The top tier of a small tabletop robot lifts off as a lid, and this is the wall at each side of it: two a robot, 100 a year. It is glued under a deck and stands loose on a shelf 22 mm lower. Deck and shelf have mortises 2.5 mm deep at 19 mm to each side of mid-length, 2.7 mm wide in the deck and 3 mm in the shelf, all at least 16.5 mm long and centred 3.75 mm in from the body's outer side. The wall's ends sit in rebates 64 mm apart, made for a 5 mm wall. Inside, 0.25 mm from the wall, stands a wooden block with a pilot hole 11.5 mm deep at mid-length, 11 mm above the shelf, for a 2.5 × 16 mm countersunk wood screw with a 5 mm head. When the robot is lifted by its head, about 2 N hangs on the two walls together. A leaning hand presses with 50 N, and at the head's back edge it also tips the lid, which pulls up on each screw with about 3 N.

This wall has a permanent joint above and a loose one below, and I want one shape for both. Each long edge gets two stub tenons, 12 mm wide, 2 mm long and 2.5 mm thick. In the deck they have 0.1 mm a side, right for glue. In the shelf's wider mortises the same tenons have 0.25 mm a side, so the lid drops on and lifts off by hand, yet can't slide sideways. Their outer corners are chamfered 0.5 mm to find the mortises.

The screw then mainly has to stop the lid from lifting, about 3 N a side at most, and one is enough. It passes a 2.7 mm hole in the middle of the wall, countersunk to 5 mm so that the head lies flush. Through 5 mm of plywood and the 0.25 mm gap, 10.75 mm of the screw is left for the block, within the pilot's 11.5 mm.

Tenon shoulders and countersink are all on the outer face, so the router finishes the wall in one set-up.

CAD program (FreeCAD, mm):

```python
"""Upper side."""

import math
import FreeCAD as App
import Part
from FreeCAD import Vector

DEPTH = 70
PLY = 5
UPPER_H = 22
CORNER_R = 1.2  # inside corners keep the cutter's round
INNER_Y = DEPTH / 2 - PLY
REBATE = 2
TENON_L, TENON_H, TENON_T, TENON_PITCH = 12, 2, 2.5, 38
TENON_LEAD = 0.5
SIDE_L = 2 * (INNER_Y + REBATE)
WOOD_SCREW_HEAD = 5
WOOD_HOLE = 2.7
LID_HOLE = (0, UPPER_H / 2)


def side_blank(height):
    """A side wall, outside up, with two barefaced stub tenons on each edge that meets a level board."""
    # each root round ends in a short flat, TENON_LEAD to either side of its tangent point
    flat_angle = TENON_LEAD / CORNER_R

    def root(x, side, angle):
        return Vector(
            x + side * (TENON_L / 2 + CORNER_R * (1 - math.cos(angle))),
            height + CORNER_R * (1 - math.sin(angle)),
            0,
        )

    edges = []
    last = Vector(SIDE_L / 2, height, 0)
    middle = (math.pi / 2 + flat_angle) / 2
    tip = height + TENON_H
    half = TENON_L / 2
    for x in (TENON_PITCH / 2, -TENON_PITCH / 2):
        right = [root(x, 1, a) for a in (math.pi / 2, middle, flat_angle)]
        left = [root(x, -1, a) for a in (flat_angle, middle, math.pi / 2)]
        edges.append(Part.LineSegment(last, right[0]).toShape())
        edges.append(Part.Arc(*right).toShape())
        edges += Part.makePolygon([
            right[-1],
            Vector(x + half, height + CORNER_R + TENON_LEAD, 0),
            Vector(x + half, tip - TENON_LEAD, 0),
            Vector(x + half - TENON_LEAD, tip, 0),
            Vector(x - half + TENON_LEAD, tip, 0),
            Vector(x - half, tip - TENON_LEAD, 0),
            Vector(x - half, height + CORNER_R + TENON_LEAD, 0),
            left[0],
        ]).Edges
        edges.append(Part.Arc(*left).toShape())
        last = left[-1]
    edges += Part.makePolygon([
        last,
        Vector(-SIDE_L / 2, height, 0),
        Vector(-SIDE_L / 2, 0, 0),
    ]).Edges

    # the lower edge is the upper one turned half round
    edges += [e.rotated(Vector(0, height / 2, 0), Vector(0, 0, 1), 180) for e in edges]
    outline = Part.Face(Part.Wire(edges))
    tenoned = outline.extrude(Vector(0, 0, TENON_T))
    outside = Part.makeBox(SIDE_L, height, PLY - TENON_T, Vector(-SIDE_L / 2, 0, TENON_T))
    return tenoned.fuse(outside).removeSplitter()


wall = side_blank(UPPER_H)
hole = Part.makeCylinder(WOOD_HOLE / 2, PLY + 2, Vector(*LID_HOLE, -1))
sink_depth = (WOOD_SCREW_HEAD - WOOD_HOLE) / 2
sink = Part.makeCone(WOOD_HOLE / 2, WOOD_SCREW_HEAD / 2, sink_depth, Vector(*LID_HOLE, PLY - sink_depth))

result = wall.cut(hole).cut(sink).removeSplitter()
Part.show(result)
```
